Design the shaft that takes torque from a central gearbox out to one of two lifting columns. Measured from the gearbox's middle, the gearbox's hollow shaft has a 20 mm bore with a 6 mm keyway and ends at 54 mm; a second, identical shaft enters from the other side, so yours must start past the middle. At the far end a split coupling hub, 20 mm bore and without a key, grips from 345 to 380 mm. Peak torque is 95 Nm in either direction, at up to 357 rpm, and 189 Nm once if the other column's drive has failed. The hub has to grip at any angle. Ten a year.

Both bores are 20 mm, so bright C45 bar fits as it comes: saw it, face and chamfer the ends, mill one keyway. No turning along the length is needed.

It is 379 mm long, from 1 mm past the gearbox's middle to the far face of the hub, which leaves 2 mm between the two shafts. The keyway is 6 mm wide, 3.5 mm deep and 45 mm long and starts 5 mm in, so the whole key lies inside the hollow shaft. At 95 Nm the key's side sees about 97 MPa.

The weakest section is at the keyway. Taken as a 16.5 mm round it carries 107 MPa in shear at 95 Nm and 214 MPa in the one-off case, which is close to yield; after such a failure I would replace the shaft. The coupling end stays plain, so that the hub can be set at any angle.

CAD program (FreeCAD, mm):

```python
"""Link shaft. Bright bar from the gearbox's hollow shaft to a coupling.

z runs outwards along the shaft from its inner end, which lies 1 mm past the gearbox's middle.
"""

import FreeCAD as App
import Part
from FreeCAD import Vector

COLUMN_X = 500
STUB_END = 100
LINK_D = 20
LINK_START = 1
COUPLING_GAP = 20
LINK_LENGTH = COLUMN_X - STUB_END - COUPLING_GAP - LINK_START
KEY_W = 6
KEY_SEAT = 3.5
LONG_KEY = 45


def keyway(z, d, length):
    x = d / 2 - KEY_SEAT
    r = KEY_W / 2
    low, high = z - length / 2, z + length / 2
    a, b = Vector(x, -r, low + r), Vector(x, r, low + r)
    c, e = Vector(x, r, high - r), Vector(x, -r, high - r)
    oblong = Part.Wire([
        Part.Arc(a, Vector(x, 0, low), b).toShape(),
        Part.LineSegment(b, c).toShape(),
        Part.Arc(c, Vector(x, 0, high), e).toShape(),
        Part.LineSegment(e, a).toShape(),
    ])
    return Part.Face(oblong).extrude(Vector(KEY_W, 0, 0))


LINK_KEYWAYS = [(LONG_KEY / 2 + 5, LINK_D, LONG_KEY)]

shaft = Part.makeCylinder(LINK_D / 2, LINK_LENGTH)
shaft = shaft.makeChamfer(0.5, [e for e in shaft.Edges if isinstance(e.Curve, Part.Circle)])
for seat in LINK_KEYWAYS:
    shaft = shaft.cut(keyway(*seat))

result = shaft
Part.show(result)
```
